Eight fibres lie side by side in vees on a small clear lens block, and something has to press them home while glue sets under near-ultraviolet light. The same piece must keep dust out of an open optical pocket next to them.

Take the tops of the bare glass as z 0 and the wall that the fibre ends touch as y 0; mm. Glass is 0.125 across and runs to y 2.5. From there to y 4.75 it keeps its 0.25 coating, on the same axis, within a 3.2 wide channel. The seat around the fibres is 5.3 wide, open at the rear. The block's top face is at z 0.44. In it the pocket is 5 wide, from y -1.6 to -0.55. The housing leaves 2.4 above z 0. 100,000 are needed a year.

Light has to reach the glue through this part, so it is moulded in clear polycarbonate, of a grade without UV absorber, which would stop that light. It has two levels: a foot that presses on the fibres and a roof that covers the pocket.

The foot is 5.0 mm wide in the 5.3 mm seat and starts 0.1 mm behind the wall. Its flat face bears on the glass. From y 2.5 it steps up by 0.1 mm, to keep the coating from lifting it off the vees. Half the difference between coating and glass, 0.0625 mm, would leave no clearance: a coating of 0.265 mm, the usual upper limit for coloured fibre, stands 0.07 mm above the glass and would lift the foot by 0.0075 mm. The deeper step clears that coating by 0.03 mm, and glue fills the gap.

The roof is 1 mm thick and 6.2 mm wide, which laps the pocket by 0.6 mm at each side and at the front. It sits 0.03 mm above the block's top face. That gap holds the glue and makes sure that the foot, not the roof, touches first. The total height of 1.47 mm leaves clearance to the housing.

CAD program (FreeCAD, mm):

```python
"""Fibre cover."""

import math

import FreeCAD as App
import Part
from FreeCAD import Vector

ROOM_DRAFT = 2
DIE_Y = 27.5
DIE = (3, 2.4, 0.25)
DIE_REAR = DIE_Y + DIE[1] / 2
ARRAY_GAP = 0.15
ARRAY = (1, 0.6, 0.2)
ARRAY_Y = DIE_REAR + ARRAY_GAP + ARRAY[1] / 2
FIBRE_D = 0.125
COAT_STEP = 0.1  # a coating of 0.265, the upper limit, stands 0.07 above the glass
MIRROR_FOCUS = 0.8
FIBRE_Y, BEAM_Z, VEE_L, SHELF_L = ARRAY_Y + MIRROR_FOCUS, 1.8, 2.5, 2.25
LENS_H = 2.3
MIRROR_Y = (ARRAY_Y - 0.8, ARRAY_Y + 0.25)
MIRROR_W = 5
LID_W, LID_T, LID_LAP, LID_Z, FIBRE_SLOT, GLUE = 5, 1, 0.6, BEAM_Z + FIBRE_D / 2, 3.2, 0.03
LID_ROOF = LENS_H + GLUE - LID_Z


def plan(width, y0, y1, radius, z):
    """A rounded rectangle from y0 to y1, centred on x."""
    x = width / 2 - radius
    centres = [(x, y1 - radius), (-x, y1 - radius), (-x, y0 + radius), (x, y0 + radius)]
    arcs = [
        Part.makeCircle(radius, Vector(cx, cy, z), Vector(0, 0, 1), 90 * i, 90 * (i + 1))
        for i, (cx, cy) in enumerate(centres)
    ]
    edges = []
    for arc, following in zip(arcs, arcs[1:] + arcs[:1]):
        start = arc.valueAt(arc.LastParameter)
        end = following.valueAt(following.FirstParameter)
        edges += [arc, Part.makeLine(start, end)]
    return Part.Wire(edges)


def drafted(width, y0, y1, radius, z0, z1, angle):
    """The outline at level z0, narrowing down toward z1."""
    inset = (z0 - z1) * math.tan(math.radians(angle))
    bottom = plan(width - 2 * inset, y0 + inset, y1 - inset, radius - inset, z1)
    top = plan(width, y0, y1, radius, z0)
    return Part.makeLoft([bottom, top], True, True)


length = VEE_L + SHELF_L

# A roof that also shuts the mirrors' pocket, and a foot that presses the glass into the vees and steps up over the coating
roof = drafted(
    MIRROR_W + 2 * LID_LAP,
    MIRROR_Y[0] - LID_LAP - FIBRE_Y,
    length,
    0.4,
    LID_ROOF + LID_T,
    LID_ROOF,
    ROOM_DRAFT,
)
foot = drafted(LID_W, 0.1, length - 0.1, 0.2, LID_ROOF, 0, ROOM_DRAFT)
step = Part.makeBox(FIBRE_SLOT, SHELF_L, COAT_STEP, Vector(-FIBRE_SLOT / 2, VEE_L, 0))

result = roof.fuse(foot).cut(step).removeSplitter()
Part.show(result)
```
